- **Function:** closes the rod end of a scrap grab's cylinder, guides the rod and keeps oil in and grit out.
- **Datum:** the barrel's open end; depth counts inward.
- **Barrel:** M85 × 2 thread to a depth of 30 mm, then an 85.5 mm relief groove to 36 mm and a taper from 83 mm; 80 mm H7 bore from 41 mm on. Outside 95 mm.
- **Oil port:** 7 mm hole in the barrel's wall at 68 mm; must stay open.
- **Piston:** comes to 77.9 mm deep and must not hit the gland.
- **Rod:** 40 mm, chromed. When retracted, it thickens from 22.6 mm outside the barrel.
- **Pressure:** peaks of 25 MPa from the piston's side only.
- **Upkeep:** resealed in a workshop with simple tools.
- **Annual need:** 150 pieces.

One turned piece of C45 holds all the seals. Its 95 mm flange is 16 mm thick and seats on the barrel's end, clear of the rod's thick part. Two 8 mm holes, 72 mm apart, take a pin spanner.

The pull is 25 MPa × 3,770 mm² = 94 kN. About 26 mm of engaged thread carries it at 28 MPa of shear.

The outer land is 79.9 mm, so up to 0.18 mm of gap can open on one side, too much for a bare O-ring at 25 MPa. The groove is therefore 6.9 mm wide: 5.4 for the O-ring and 1.5 for a back-up ring on the thread's side. It lies 47 to 54 mm deep, in the fine bore.

The nose shrinks to 70 mm for its last 15 mm, which leaves a ring of space at the oil port, and it ends 2.9 mm before the piston. Inside are a 25 mm guide groove, a rod seal groove and a wiper groove near the mouth.

CAD program (CadQuery, mm):

```python
"""Gland. z runs outward along the rod; the barrel's open end is at z = 440, so depth is 440 - z."""

from math import radians, tan
import cadquery as cq


def groove(mouth, bottom, start, width):
    """The ring that a groove takes out: two diameters, and the place along the axis."""
    return (
        cq.Workplane("XY", origin=(0, 0, start))
        .circle(max(mouth, bottom) / 2)
        .circle(min(mouth, bottom) / 2)
        .extrude(width)
    )


BORE, BARREL_D, ROD_D = 80, 95, 40
BARREL_END = 440
GLAND_THREAD = 85
THREAD_START = 404
GLAND_START, GLAND_END, GLAND_BORE = 365, 456, ROD_D + 0.6
NOSE_D, NOSE_END = 70, 380
PILOT_D, PILOT_END = BORE - 0.1, THREAD_START + 4
EDGE, BORE_EDGE = 1.0, 0.5  # chamfers outside and in the bore
WIPER_MOUTH = 45.5
WIPER_SHOULDER = 2
WIPER_START = GLAND_END - WIPER_SHOULDER - 5
GLAND_RING_ROOM, BACKUP_T = 5.4, 1.5  # one groove holds the O-ring and, on its side away from the oil, a back-up ring that shuts the gap to the barrel
PIN_D, PIN_DEPTH = 8, 9

# turned contour as (diameter, z)
GLAND_OUTSIDE = [
    (NOSE_D - 2 * EDGE, GLAND_START),
    (NOSE_D, GLAND_START + EDGE),
    (NOSE_D, NOSE_END),
    (PILOT_D - 2 * EDGE, NOSE_END),
    (PILOT_D, NOSE_END + EDGE),
    (PILOT_D, PILOT_END),
    (GLAND_THREAD - 2 * EDGE, PILOT_END),
    (GLAND_THREAD, PILOT_END + EDGE),
    (GLAND_THREAD, BARREL_END),
    (BARREL_D - 2 * EDGE, BARREL_END),
    (BARREL_D, BARREL_END + EDGE),
    (BARREL_D, GLAND_END - EDGE),
    (BARREL_D - 2 * EDGE, GLAND_END),
]
GLAND_INSIDE = [
    (GLAND_BORE + 2 * BORE_EDGE, GLAND_START),
    (GLAND_BORE, GLAND_START + BORE_EDGE),
    (GLAND_BORE, WIPER_START - BORE_EDGE),
    (GLAND_BORE + 2 * BORE_EDGE, WIPER_START),
    (WIPER_MOUTH, WIPER_START),
    (WIPER_MOUTH, GLAND_END - BORE_EDGE),
    (WIPER_MOUTH + 2 * BORE_EDGE, GLAND_END),
]

gland = (
    cq.Workplane("XZ")
    .polyline([(d / 2, z) for d, z in GLAND_OUTSIDE + GLAND_INSIDE[::-1]])
    .close()
    .revolve(360, (0, 0, 0), (0, 1, 0))
    .cut(groove(BORE - 0.1, 73.4, 386, GLAND_RING_ROOM + BACKUP_T))  # O-ring
    .cut(groove(GLAND_THREAD, 82, BARREL_END - 4, 4))  # thread relief
    .cut(groove(GLAND_BORE, 45, 375, 25))  # rod guide
    .cut(groove(GLAND_BORE, 50, 420, 8))  # rod seal
    .cut(groove(GLAND_BORE, 48, WIPER_START, 5))  # wiper
)

# for a pin spanner
drill = (
    cq.Workplane("XZ")
    .polyline([
        (0, 2),
        (PIN_D / 2, 2),
        (PIN_D / 2, -PIN_DEPTH),
        (0, -PIN_DEPTH - PIN_D / 2 / tan(radians(59))),
    ])
    .close()
    .revolve(360, (0, 0, 0), (0, 1, 0))
)
for x in (-36, 36):
    gland = gland.cut(drill.translate((x, 0, GLAND_END)))

result = gland
```
